A cable conduit swings in a loop across the robot's elbow. It has to be held beside the elbow motor, well out from the forearm, and this part does that. 400 a year; oil mist.

Origin: midway between two M5 threads, 22 mm apart, in a milled pad on the forearm. The motor, 80 mm square and 160 mm long, stands square to the pad. Its flank is parallel to the line of the threads, 18 mm from it.

A bought clamp grips the conduit. Its foot is 28 by 58 mm, with two M4 screws 46 mm apart across the conduit, and the conduit's axis lies 20 mm above it. That axis must pass 138 mm above the pad and 9 mm from the thread line, on the side away from the motor. It runs parallel to the flank, turned 15° from the motor's length: seen toward the motor, with the pad below, its upper end leans to the left.

Allow for 50 N on the conduit in any direction.

The pad and the clamp's face are at right angles, so one strip with one 90° bend joins them. It is laser cut from 4 mm S235.

The bend brings the upright toward the motor, with its back 15.2 mm from the thread line. That leaves 2.8 mm to the motor's flank. The clamp sits on the other face, which puts the conduit 9 mm out on the far side.

A 50 N side pull acts about 130 mm above the bend. On a strip 40 mm wide and 4 mm thick that is 6500 / 107 = 61 MPa, and the conduit moves about 1 mm.

The strip widens to 60 mm at the top, because the clamp's foot is 58 mm long. Its two M4 threads are turned by 15° to set the conduit's direction. The foot's holes lie close to the bend, so they are drilled after bending and stay round.

The part in FreeCAD (millimetres):

```python
"""Motor bracket."""

import math
import FreeCAD as App
import Part
from FreeCAD import Vector

CLEAR = {2: 2.4, 3: 3.4, 4: 4.5, 5: 5.5, 6: 6.6, 8: 9, 10: 11}
SHEET = 4
K_FACTOR = 0.38


def polar(r, angle):
    return r * math.cos(math.radians(angle)), r * math.sin(math.radians(angle))


def outline(nodes):
    """A closed outline, counter-clockwise. A node is a rounded corner (x, y, r)."""
    points = [Vector(x, y, 0) for x, y, r in nodes]
    arcs = []
    for k, node in enumerate(nodes):
        r, corner = node[2], points[k]
        a = (points[k - 1] - corner).normalize()
        b = (points[(k + 1) % len(nodes)] - corner).normalize()
        half = a.getAngle(b) / 2
        back = r / math.tan(half)
        middle = (a + b).normalize() * (r / math.sin(half) - r)
        arcs.append((corner + a * back, corner + middle, corner + b * back))
    edges = []
    for k, arc in enumerate(arcs):
        edges.append(Part.Arc(*arc).toShape())
        edges.append(Part.LineSegment(arc[2], arcs[(k + 1) % len(arcs)][0]).toShape())
    return Part.Face(Part.Wire(edges))


def allowance(angle, thickness):
    """The flat length of a bend whose inner radius is one thickness."""
    return math.radians(abs(angle)) * thickness * (1 + K_FACTOR)


MAIN_CLAMP_PITCH = 46
MOTOR_CLAMP_X, MOTOR_CLAMP_TURN = 146, 15
BEND_X, BEND_ANGLE = 11.5, 90

blank = outline([(-8, -20, 6), (100, -20, 10), (120, -30, 10), (166, -30, 4),
                 (166, 30, 4), (120, 30, 10), (100, 20, 10), (-8, 20, 6)]).extrude(Vector(0, 0, SHEET))

holes = [(0, side * 11, CLEAR[5]) for side in (-1, 1)]
for k in range(2):
    dx, dy = polar(MAIN_CLAMP_PITCH / 2, MOTOR_CLAMP_TURN - 90 + 180 * k)
    holes.append((MOTOR_CLAMP_X + dx, dy, 4))
for x, y, d in holes:
    blank = blank.cut(Part.makeCylinder(d / 2, SHEET + 2, Vector(x, y, -1)))

# The blank, folded upward along a line across x
end = BEND_X - allowance(BEND_ANGLE, SHEET) / 2
start = BEND_X + allowance(BEND_ANGLE, SHEET) / 2
hinge = Vector(end, 0, 2 * SHEET)
hinge_dir = Vector(0, -1, 0)

foot = blank.common(Part.makeBox(end + 100, 200, SHEET + 2, Vector(-100, -100, -1)))

section = Part.Face(Part.makePolygon([
    Vector(end, -20, 0),
    Vector(end, 20, 0),
    Vector(end, 20, SHEET),
    Vector(end, -20, SHEET),
    Vector(end, -20, 0),
]))
bend = section.revolve(hinge, hinge_dir, BEND_ANGLE)

wall = blank.common(Part.makeBox(300, 200, SHEET + 2, Vector(start, -100, -1)))
wall.translate(Vector(end - start, 0, 0))
wall.rotate(hinge, hinge_dir, BEND_ANGLE)

result = foot.fuse(bend).fuse(wall).removeSplitter()
Part.show(result)
```
